- A lift in a mobile robot is worked by a crank. This rod joins the crank's pin to an arm on the lift shaft; centres 164 mm apart.
- Arm end: a 20 mm pin in a flanged bush, 23 outside and 15 long, flange 30 x 1.5 toward the arm. From the arm's face to the circlip there are 17.1 mm.
- Crank end: a sealed spherical bearing, 35 outside, outer ring 12 wide, inner ring 16 wide. Its middle lies in the middle plane of the bush.
- A fixed hood lies 35 mm above the crank pin's highest point.
- Pull 6 kN at each lift, 12.7 kN at the drive's peak. The frame bends a little under load, so the two pins do not stay parallel.
- No greasing in service. 1,000 a year.

The load is almost pure pull, so a flat bar does: S355 plate, laser cut, faced to 15 mm and zinc plated.

The shank is 22 wide: 12.7 kN / (22 x 15) = 38 MPa. The bush's eye has a radius of 18 and leaves 2 x 6.5 x 15 = 195 mm² beside the 23 mm hole, or 65 MPa at the peak. The bearing's eye has 7.5 mm of wall, and at 25 radius it passes 10 mm under the hood. Fillets of 15 lead the shank into both eyes.

The spherical bearing takes up the pins' misalignment. Its seat is bored for a press fit from one face, 13.5 deep, and ends on a lip 1.5 thick. That lip sets the 12 mm ring in the middle of the rod. The other eye is reamed for its bush, with a lead-in on the flange's side.

The part in CadQuery (millimetres):

```python
"""Connecting rod."""

import cadquery as cq

ROD_L = 164
LINK_T = 15
EYE_R = 18
PIN_D = 20
PRESS = 0.03
BUSH_D = 23
BALL_JOINT = (20, 35, 16, 12)  # GE 20 UK: bore, outside, inner and outer width
BALL_JOINT_SEAT = BALL_JOINT[1] - PRESS
LEAD_IN = 0.5

ROD_EYE_R = BALL_JOINT[1] / 2 + 7.5

rod = (
    cq.Workplane("XY")
    .circle(EYE_R)
    .extrude(LINK_T)
    .union(cq.Workplane("XY").center(ROD_L, 0).circle(ROD_EYE_R).extrude(LINK_T))
    .union(cq.Workplane("XY").center(ROD_L / 2, 0).rect(ROD_L, PIN_D + 2).extrude(LINK_T))
)

# The corners of the outline that point into the metal
rod = (
    rod.edges("|Z")
    .edges(cq.selectors.BoxSelector((0, -PIN_D, 0), (ROD_L, PIN_D, LINK_T)))
    .fillet(15)
)

# Reamed or bored holes with a lead-in
rod = (
    rod.faces("<Z")
    .workplane(origin=(0, 0, 0))
    .cskHole(BUSH_D, BUSH_D + 2 * LEAD_IN, 90)
    .faces(">Z")
    .workplane(origin=(ROD_L, 0, LINK_T))
    .cboreHole(BALL_JOINT[1] - 3, BALL_JOINT_SEAT, (LINK_T + BALL_JOINT[3]) / 2)
    .faces(">Z")
    .edges(cq.selectors.NearestToPointSelector((ROD_L, 0, LINK_T)))
    .chamfer(LEAD_IN)
)

result = rod
```
